- Keeps the front ball bearing of a servo motor in its housing when the shaft is pushed inward with 490 N. The motor reverses constantly, so the bearing may have no end play.
- Datum: shaft axis and the bearing's rear face.
- Bearing: outer ring 62 mm outside and 52.1 inside, with a 0.6 mm chamfer; inner ring 40.3 across, turning.
- Housing: its rear face lies 0.15 mm ahead of the datum, with four M3 threads, 7.5 deep, on a 70 mm circle at quarter turns.
- Behind the datum, a turning ring 62 mm across starts at 3.5 mm and the rotor, 77 across, at 5.5 mm.
- Fixed winding insulators surround the space at 78.6 mm diameter.
- Grease, up to about 110 °C.
- 20,000 a year.

There are 5.5 mm between bearing and rotor, and screw heads must fit in them. A flat ring 1.5 mm thick, under heads 2.7 mm high with their washers, leaves 1.3 mm to the rotor. A circlip in the housing would need a groove behind the bearing and would leave end play.

The 55 mm bore overlaps the outer ring by about 3 mm all round and stays well clear of the turning inner ring. The bearing stands 0.15 mm proud, so the plate presses on it before it can touch the housing. Each M3 screw takes 490 / 4 = 123 N of the push; prying at the plate's rim adds to it. The outside of 77 mm leaves 1.8 mm of metal beyond the 3.4 mm holes and passes inside the insulators.

It is pierced and blanked from DC01 strip in one die, tumbled to take off burrs, and zinc-plated. How far the plate bends between its screws is to be tested.

The model, in CadQuery:

```python
"""Bearing retainer."""

import cadquery as cq

CLEAR = {3: 3.4, 4: 4.5, 6: 6.6}
RETAINER_T, RETAINER_D, RETAINER_BORE, RETAINER_PCD = 1.5, 77, 55, 70
RETAINER_SPOTS = [(RETAINER_PCD / 2, 0), (0, RETAINER_PCD / 2), (-RETAINER_PCD / 2, 0), (0, -RETAINER_PCD / 2)]

retainer = (
    cq.Workplane("XY")
    .circle(RETAINER_D / 2)
    .circle(RETAINER_BORE / 2)
    .pushPoints(RETAINER_SPOTS)
    .circle(CLEAR[3] / 2)
    .extrude(RETAINER_T)
)

result = retainer
```
